A pump's tilting plate rocks through 17 degrees on two of these bearings, so 800 are needed a year. The plate's hardened iron journals have 48 mm radius and reach from 46 to 70 mm on either side of the shaft; the iron saddles behind have 53 mm radius, from 46.3 to 72 mm. The delivery side carries up to 50 kN, directed between the saddle's middle and 17 degrees to one side. There a 2.5 mm drilling in the journal, 53 mm from the shaft, brings oil at up to 280 bar and sweeps through the same 17 degrees. Motion is slow and often reverses, and friction must be low. The bearing must stay put when the plate is out.

Slow rocking under 50 kN builds no oil film, so I use bronze CuSn12 and let the pressure oil help. The shell is a quarter ring, 5 mm thick and 22.7 mm wide, milled from bar, with back and bore finished in one set-up. Its bore has 0.03 mm play on the journal.

The pocket is 13 mm wide and 0.8 mm deep and spans about 44 degrees, from 36 on one side of the middle to 8 on the other. So it stays over the drilling at every tilt. At full pressure its 470 mm² would carry 13 kN. Its ends have the curve of a 25 mm disc cutter, which makes it in one pass.

A countersunk M4 screw, 20 degrees to the other side, holds the shell. Its head lies below the bore, and 5 mm of land separates it from the pocket. The shell is symmetrical across its width, so one shape fits both sides.

The part in OpenSCAD (millimetres):

```openscad
// Cradle shell. y is the pivot's axis; the origin lies on it at the shell's mid-width, 57.65 mm from the shaft; z points to the shell's middle.

$fn = 360;

FIT = 0.03;
JOURNAL_R = 48;
CRADLE_R = 53;
SHELL_ARC = 90;
SHELL_Z = [46.3, 69];
SHELL_SINK = 9.8;
SHELL_SCREW_ANGLE = 20;
POCKET_ARC = [-30, 2];
POCKET_W = 13;
POCKET_DEPTH = 0.8;
POCKET_END_D = 25;
SHELL_R = JOURNAL_R + FIT / 2;
SHELL_W = SHELL_Z[1] - SHELL_Z[0];
POCKET_PATH_R = SHELL_R + POCKET_DEPTH - POCKET_END_D / 2;

module shell_blank() {
    rotate([90, 0, 0])
        rotate(90 - SHELL_ARC / 2)
            rotate_extrude(angle = SHELL_ARC)
                translate([SHELL_R, -SHELL_W / 2])
                    square([CRADLE_R - SHELL_R, SHELL_W]);
}

module pocket() {
    rotate([90, 0, 0])
        linear_extrude(POCKET_W, center = true)
            hull()
                for (a = [POCKET_ARC[0] : POCKET_ARC[1]])
                    rotate(90 - a)
                        translate([POCKET_PATH_R, 0])
                            circle(d = POCKET_END_D);
}

module screw_hole() {
    rotate([0, SHELL_SCREW_ANGLE, 0])
        translate([0, 0, JOURNAL_R - 1]) {
            cylinder(h = CRADLE_R, d = 4.5);
            cylinder(h = SHELL_SINK / 2 + 1, r1 = SHELL_SINK / 2 + 1, r2 = 0);
        }
}

difference() {
    shell_blank();
    pocket();
    screw_hole();
}
```
